The pylon of a below-knee prosthesis is a 34 mm tube between ankle and socket clamp. Clinics saw up to 120 mm off its top, and it must still fit the clamp there.

Heights are from the shoulder on which its lower end stands.
- Lower end: bonded over a spigot 29.7 mm across and 40 mm long, with a 0.8 mm radius at its root.
- Upper end: pushed to the floor of a split clamp with a 34.06 mm H7 bore, 38 mm deep. The clamp can take up only about 0.1 mm of play. Its floor must be at least 200 mm up as supplied.

At the shoulder the proof load bends the tube with 168 Nm and presses with 2,240 N; the twist is 50 Nm. Keep it light; sweat and rain run down it. 1,500 a year.

The awkward need is the saw cut: any place on the upper 158 mm may end up in the clamp. Drawn tube varies too much for 0.1 mm of play. So I start from drawn 6061-T6 one size up and turn it to 34 h8 from end to end in one cut, then clear anodise it against sweat.

A 2 mm wall gives a section modulus of 1,520 mm³. The proof load makes 168 Nm / 1,520 mm³ = 110 MPa in bending plus 11 MPa in compression, about half of the yield. The tube weighs 120 g. Its 30 mm bore leaves 0.15 mm a side for glue round the spigot.

The length is 222.5 mm, so the least cut leg keeps 184.5 mm of bare tube. Both mouths are bevelled 0.7 mm inside: at the bottom that clears the spigot's root radius, so the end stands square on the shoulder. A 0.5 mm chamfer outside leads the top into the clamp.

The part in OpenSCAD (millimetres):

```openscad
// Tube.

$fn = 96;

tube_d = 34;  // 34 mm modular tube, turned to h8 from end to end, so it fits the clamp wherever it is cut to the wearer
tube_wall = 2;
tube_l = 222.5;
tube_bevel = 0.7;
lead = 0.5;  // lead-in chamfers

r = tube_d / 2;
bore = tube_d / 2 - tube_wall;

// The wall's section, from the lower end up the outside and down the bore.
module tube_profile() {
    polygon([
        [r, 0],
        [r, tube_l - lead],
        [r - lead, tube_l],
        [bore + tube_bevel, tube_l],
        [bore, tube_l - tube_bevel],
        [bore, tube_bevel],
        [bore + tube_bevel, 0]
    ]);
}

rotate_extrude()
    tube_profile();
```
